Twenty-four a year are needed of the upright plate that forms the middle length of a beam web in a 200 t carrier, beside its battery and hydraulics bay. It reaches 1,315 mm either way from mid-length, to the outer faces of two cross members, and is 658 mm high. At both ends the web goes on in 20 mm plate.

Measured from mid-length and the lower edge, lines cross it at ±190 mm, 540 mm up (hoses); at ±812 mm, 600 mm up (battery cables); and at 0 and ±430 mm, 410 mm up (links). The largest plug to pass is 46 mm across. If a load is set down at mid-length, the plate carries about 200 kN of shear.

This is a shear plate with seven ways through it. I use 20 mm S355, plasma-cut, so that it runs flush into the next lengths.

Each way is a slot of 150 × 54 mm. The height passes the 46 mm plug with 8 mm to spare, so cables can be fitted with their plugs on. The round ends leave no corners to crack. No two slots stand one above the other, so any upright section loses only 54 mm: 200 kN / (604 × 20 mm) = 17 MPa.

The two ends carry the beam's bending as well, so their butt welds must go right through. Both faces are bevelled at 30° to a 4 mm root face, which allows welding from both sides and keeps the plate from pulling to one side. Each bevel runs back 8 mm × tan 30° = 4.6 mm, and a cross member that ends flush with the joint would cover it. So the web's lengths must be butt-welded while they lie free, and the seams ground flush where cross members will stand, before any of these is set against the web.

The part in build123d (millimetres):

```python
"""Mid web, drawn lying flat: X runs along it from mid-length, Y is the height above the ground, so its lower edge is at Y = 80."""

import math
from functools import cache
from build123d import *

WIDTH = 3600
DECK_Z = 750
BOTTOM_Z = 80
DECK_T = 12
TOP_Z = DECK_Z - DECK_T
WEB_T = 20
CROSS_T = 30
BEVEL, ROOT_FACE = 30, 4  # ISO 9692-1: double V, back-gouged and welded right through
FIRST_CROSS_X = 1300
MID_WEB_X = FIRST_CROSS_X + CROSS_T / 2
WAY_W, WAY_H, WAY_Z, LOW_WAY_Z = 150, 54, 680, 490  # Cable and hose ways in the webs, which an M40 plug passes; their edge strips and ties are left off
HOSE_WAY_X, HOSE_WAY_Z, LINK_WAY_X, POLE_WAY_X = 190, 620, 430, 812


def span(x0, x1, y0, y1, mode=Mode.ADD):
    """A rectangle between two pairs of edges."""
    with Locations(((x0 + x1) / 2, (y0 + y1) / 2)):
        Rectangle(x1 - x0, y1 - y0, mode=mode)


def butt_ends(plate, t):
    """Bevels both faces of a plate at its two ends along X, for the butt welds."""
    depth, ends = (t - ROOT_FACE) / 2, plate.part.bounding_box()
    run = depth * math.tan(math.radians(BEVEL))
    with BuildSketch(Plane.XZ, mode=Mode.PRIVATE) as wedges:
        for x, inward in ((ends.min.X, 1), (ends.max.X, -1)):
            for s in (1, -1):
                Polygon(*[(x, s * ROOT_FACE / 2), (x + inward * run, s * t / 2), (x, s * t / 2)][:: s * inward], align=None)
    extrude(wedges.sketch, amount=WIDTH, both=True, mode=Mode.SUBTRACT)


@cache
def make_mid_web():
    with BuildPart() as web:
        with BuildSketch():
            span(-MID_WEB_X, MID_WEB_X, BOTTOM_Z, TOP_Z)
            with Locations(*[(s * x, z) for s in (-1, 1) for x, z in ((HOSE_WAY_X, HOSE_WAY_Z), (POLE_WAY_X, WAY_Z))], *[(s * LINK_WAY_X, LOW_WAY_Z) for s in (-1, 0, 1)]):
                SlotOverall(WAY_W, WAY_H, mode=Mode.SUBTRACT)
        extrude(amount=WEB_T / 2, both=True)
        butt_ends(web, WEB_T)
    return web.part


result = make_mid_web()
```
